We need the live-end fitting for a 10 kV overhead-line insulator, 20,000 a year. It passes a 70 kN pull from a conductor clamp into a 16 mm glass-fibre rod.

Take the mouth where the rod enters as datum. The rod ends 55 mm inside. It bears 140 MPa of even squeeze, with friction of at least 0.25. Silicone rubber covers the first 48 mm. Its outside is 39 mm across at 8 mm from the mouth and 30 mm from 23 mm onward, and at least 3 mm of rubber must remain everywhere. The mouth sits in a strong electric field.

The far end enters the clamp's IEC 60120 size 16 socket. Finished limits there are: shank 15.8 to 17.0 mm, head 31.8 to 33.3 across and 12.1 to 13.4 high, bearing radius 23. Nothing may reach past 120 mm. It lives outdoors in heavy pollution.

The shank is the narrowest section in the pull: at 16.2 mm it carries 70,000 / 206 = 340 MPa. I use 42CrMo4 tempered to 700 MPa yield, about twice that. The part is drop forged lying flat, with the parting through its axis, because turning from 33 mm bar would waste two thirds of the steel.

The head is forged 32.4 mm across and 12.6 high, so that with zinc it lies mid-limits. Only the barrel and lip are turned; the bore is drilled after galvanizing, then given ridges 0.03 mm high and 0.3 mm apart that bite into the rod. The model shows it plain.

Under the 30 mm rubber the barrel can be 24 mm. Eight jaws close it on the rod from 7 to 51 mm, leaving flats 23 mm apart. Those 44 mm hold 140 × 0.25 × π × 16 × 44 = 77 kN, a thin margin to prove by pull test. The mouth keeps an uncrimped lip, 28 mm across with 2.5 mm radii, which eases the field and keys the rubber.

The model, in CadQuery:

```python
"""Ball fitting."""

from math import cos, radians, sqrt, tan
import cadquery as cq

ROD_D = 16
BORE_D, DRILL_POINT, BORE_LEAD = 16.2, 140, 0.5  # before crimping
LIP_D, LIP_L, LIP_R, LIP_SLOPE_L = 28, 3.8, 2.5, 2  # rounded lip that lowers the field
BARREL_D, CRIMP_AF, CRIMP_JAWS = 24, 23, 8
BALL_CRIMP_TO = 51
CRIMP_FROM, CRIMP_FULL = 7, 9  # the lip stays uncrimped, and the bore narrows gently to the full bite
ROD_TAIL = 4  # the rod runs on past the jaws to the bottom of the bore
CRIMP_BITE = 0.2  # off the rod's diameter, for about 140 MPa; the barrel is drawn unstretched
SHANK_D, BALL_H = 16.2, 12.6
SEAT_R, CROWN_R, BALL_RIM_R, SHANK_R = 23, 50, 2.8, 3
BALL_L, BALL_BARREL_L, BARREL_CONE, BARREL_CHAMFER = 96.5, 61.5, 1, 0.4
BALL_GRIP = BALL_CRIMP_TO + ROD_TAIL


def ball_section():
    """Half section of the fitting, with the lip at the barrel's mouth."""
    seat_centre, crown_centre = BALL_L - BALL_H + SEAT_R, BALL_L - CROWN_R

    def seat(x):
        return x, seat_centre - sqrt(SEAT_R**2 - x**2)

    def crown(x):
        return x, crown_centre + sqrt(CROWN_R**2 - x**2)

    # the sharp rim, where the seat meets the crown
    rim_z = (seat_centre + crown_centre + (CROWN_R**2 - SEAT_R**2) / (seat_centre - crown_centre)) / 2
    rim_r = sqrt(CROWN_R**2 - (rim_z - crown_centre) ** 2)

    return (
        cq.Sketch()
        .segment((0, 0), (LIP_D / 2, 0))
        .segment((LIP_D / 2, LIP_L))
        .segment((BARREL_D / 2, LIP_L + LIP_SLOPE_L))
        .segment((BARREL_D / 2, BALL_BARREL_L))
        .segment((SHANK_D / 2, BALL_BARREL_L + BARREL_CONE))
        .segment(seat(SHANK_D / 2))
        .arc(seat((SHANK_D / 2 + rim_r) / 2), (rim_r, rim_z))
        .arc(crown(rim_r / 2), (0, BALL_L))
        .close()
        .assemble()
        .reset()
        .vertices(">X")
        .fillet(BALL_RIM_R)
        .reset()
        .vertices(cq.selectors.BoxSelector(
            (BARREL_D / 2 - 0.1, -0.1, -1), (LIP_D / 2 + 0.1, LIP_L + LIP_SLOPE_L + 0.1, 1)))
        .fillet(LIP_R)
        .reset()
        .vertices(cq.selectors.BoxSelector(
            (SHANK_D / 2 - 0.01, BALL_BARREL_L, -1), (SHANK_D / 2 + 0.01, BALL_L - BALL_H / 2, 1)))
        .fillet(SHANK_R)
        .reset()
        .vertices(cq.selectors.NearestToPointSelector((BARREL_D / 2, BALL_BARREL_L, 0)))
        .chamfer(BARREL_CHAMFER)
        .reset()
    )


def ball_body():
    return cq.Workplane("XZ").placeSketch(ball_section()).revolve(360, (0, 0, 0), (0, 1, 0))


def bore(grip):
    """The blind hole for the rod before crimping, with its lead-in and drill point."""
    r = BORE_D / 2
    return (
        cq.Workplane("XZ")
        .polyline([(0, 0), (r + BORE_LEAD, 0), (r, BORE_LEAD), (r, grip),
                   (0, grip + r / tan(radians(DRILL_POINT / 2)))])
        .close()
        .revolve(360, (0, 0, 0), (0, 1, 0))
    )


body = ball_body()
grip = BALL_GRIP

bite, jaws_to = (ROD_D - CRIMP_BITE) / 2, grip - ROD_TAIL
jaws = (
    cq.Workplane("XY", origin=(0, 0, CRIMP_FROM))
    .circle(LIP_D / 2)
    .polygon(CRIMP_JAWS, CRIMP_AF / cos(radians(180 / CRIMP_JAWS)))
    .extrude(jaws_to - CRIMP_FROM)
    .rotate((0, 0, 0), (0, 0, 1), 180 / CRIMP_JAWS)
)
narrowing = (
    cq.Workplane("XZ")
    .polyline([(BORE_D / 2, BORE_LEAD), (BORE_D / 2, grip), (bite, jaws_to), (bite, CRIMP_FULL)])
    .close()
    .revolve(360, (0, 0, 0), (0, 1, 0))
)

result = body.cut(bore(grip)).cut(jaws).union(narrowing)
```
